Each corner of a 4 kg tempered glass pane, 12 mm thick, must be held to a sheet frame that floats in a vacuum oven's door, without metal touching the glass; that makes four per oven and 2,400 a year. The corner is cut off square to the diagonal, 30 mm wide, and wears a silicone edge channel 1.5 mm thick that laps 7 mm over both faces; with the cut edge as datum, the frame's face lies 3 mm behind the glass and has a slot for an M4 stud 17 mm inward, with 2 mm of adjustment each way along the diagonal. On the front face the door gasket needs the glass from 9 mm inward, and the lower two corners carry the pane's weight whenever the door is swung, hot or cold.

The clip is a small J of 1.5 mm 304, laser cut and folded, as wide as the cut corner at 30 mm. Stainless needs no coating that could wear off beside the hot glass.

Between jaw and foot it is 14.5 mm high. Glass and two layers of silicone make 15 mm, but 12 mm float glass may come 0.3 mm thinner, and would then sit 0.1 mm loose in a gap of 14.8 mm. At 14.5 mm even the thinnest glass has its rubber squeezed by 0.2 mm, and the pane doesn't rattle. With glass of exactly 12 mm the squeeze is 0.5 mm; with glass 0.3 mm thicker it is 0.8 mm, or 27% of the two layers, so the clip is pushed on with soapy water. The jaw laps the glass by 7 mm, the same as the rubber, and leaves 2 mm to the gasket.

The foot runs 25 mm in behind the glass. A stud clinched in its 4 mm hole, 17 mm from the edge, goes through the frame's slot; it is of hardened stainless, as an ordinary one doesn't bite into 304. The slot leaves room along the diagonal, so the clip is pushed up to the glass as it comes and then tightened.

Two clips share the weight along their diagonals: 39.5 / (2 × 0.707) = 28 N each. On the upright leg, 7.25 mm above the foot, that gives 28 × 7.25 / (30 × 1.5² / 6) = 18 MPa.

The model, in CadQuery:

```python
"""Pane clip. Grips a padded corner of the pane; a stud in its foot bolts it to the sheet frame. The glass ends at x = 0."""

import cadquery as cq

STUD_D = 4
PANE_T = 12
PANE_THIN = 0.3  # float glass may come so much thinner
PANE_CORNER = 30
PAD_T, PAD_LAP, CLIP_T, CLIP_FOOT, CLIP_STUD = 1.5, 7, 1.5, 25, 17

jaw = CLIP_T + PANE_T - PANE_THIN + 2 * PAD_T - 0.2  # squeezes the pad on the thinnest glass too
bend = PAD_T - CLIP_T  # x where the folds begin

# Section of a sheet with square folds of inside radius CLIP_T
part = (
    cq.Workplane("XZ")
    .moveTo(-PAD_LAP, jaw)
    .lineTo(bend, jaw)
    .tangentArcPoint((PAD_T, jaw - CLIP_T), relative=False)
    .lineTo(PAD_T, 2 * CLIP_T)
    .tangentArcPoint((bend, CLIP_T), relative=False)
    .lineTo(-CLIP_FOOT, CLIP_T)
    .lineTo(-CLIP_FOOT, 0)
    .lineTo(bend, 0)
    .tangentArcPoint((PAD_T + CLIP_T, 2 * CLIP_T), relative=False)
    .lineTo(PAD_T + CLIP_T, jaw - CLIP_T)
    .tangentArcPoint((bend, jaw + CLIP_T), relative=False)
    .lineTo(-PAD_LAP, jaw + CLIP_T)
    .close()
    .extrude(PANE_CORNER / 2, both=True)
)

part = part.faces("<Z").workplane(origin=(-CLIP_STUD, 0, 0)).hole(STUD_D)

result = part
```
